Each robot arm has two parallelogram rods of the same length, and I want one part for both. One pushes the forearm, the other keeps the tool level.

Datum: the centre of one eye. The other eye is 135 mm away. Each eye takes a flanged ball bearing, 10 mm outside and 4 mm wide, with a flange 11.5 mm across and 1 mm thick. Both flanges lie on the same face, under the pivot screws' heads, so the rod can't slip off.

The worst load is 212 N, pull or push, when the elbow drive stalls with the arm folded. With the elbow wide open a hub's rim comes within 8 mm of the rod's centre line, 23 mm from one eye. Length errors show up directly as a tilted tool. 1,200 a year, used indoors.

Push decides the body and pull decides the eyes. A flat bar of 6061-T6, 9 × 3 mm, buckles at π² × 69,000 × 20.25 ÷ 135² = 757 N, more than three times the load. At 4.5 mm from the centre line it also passes the hub's rim with over 3 mm to spare.

The 3 mm thickness equals the bearing's body without its flange. Each eye has a 7 mm radius, which leaves 2 mm of metal on both sides of the bearing: 212 N on 12 mm² is 18 MPa. The eyes run into the body with tapered flanks and large fillets.

The laser cuts the outline. Both eyes are then reamed in one jig from the same face, which sets the 135 mm, and are 0.01 mm under size for a light press. Two 3 mm holes lie 11 mm in from the eyes, where the rod is still wide enough to be stronger than the eye.

CAD program (CadQuery, mm):

```python
"""Long rod."""

import math
import cadquery as cq


def polar(r, angle, about=(0, 0)):
    return (about[0] + r * math.cos(math.radians(angle)), about[1] + r * math.sin(math.radians(angle)))


UPPER_L = 135
LINK_T = 3
LEAD = 0.3  # lead-in chamfer
SEAT = 0.01  # a bearing's seat is reamed this much under (N7), as more would close the raceway; each ring goes in with retaining compound, up to its flange or a lip
ROD_BEARING = (3, 10, 4, 11.5, 1)  # F623ZZ
ROD_W, ROD_EYE_R, ROD_NECK, ROD_LUG, ROD_LUG_D = 9, 7, 22, 11, 3


def web(a, ra, b, rb):
    """Two round ends and the straight flanks that touch both."""
    way = math.degrees(math.atan2(b[1] - a[1], b[0] - a[0]))
    flank = math.degrees(math.acos((ra - rb) / math.dist(a, b)))
    return (
        cq.Workplane("XY")
        .moveTo(*polar(ra, way + flank, a))
        .threePointArc(polar(ra, way + 180, a), polar(ra, way - flank, a))
        .lineTo(*polar(rb, way - flank, b))
        .threePointArc(polar(rb, way, b), polar(rb, way + flank, b))
        .close()
        .extrude(LINK_T)
    )


def seats(body, spots, d):
    """Reamed bores with a lead-in on the top face."""
    return (
        body.faces(">Z").workplane(origin=(0, 0, 0))
        .pushPoints(spots)
        .cskHole(d, d + 2 * LEAD, 90)
    )


length = UPPER_L

rod = (
    cq.Workplane("XY")
    .center(length / 2, 0)
    .rect(length, ROD_W)
    .extrude(LINK_T)
    .union(web((0, 0), ROD_EYE_R, (ROD_NECK, 0), ROD_W / 2 - 0.5))
    .union(web((length, 0), ROD_EYE_R, (length - ROD_NECK, 0), ROD_W / 2 - 0.5))
)
# The corners where the flanks of the eyes meet the sides of the rod
rod = rod.edges("|Z").filter(lambda e: abs(abs(e.Center().y) - ROD_W / 2) < 1e-3).fillet(20)

rod = seats(rod, [(0, 0), (length, 0)], ROD_BEARING[1] - SEAT)
rod = (
    rod.faces(">Z").workplane(origin=(0, 0, 0))
    .pushPoints([(ROD_LUG, 0), (length - ROD_LUG, 0)])
    .hole(ROD_LUG_D)
)

result = rod
```
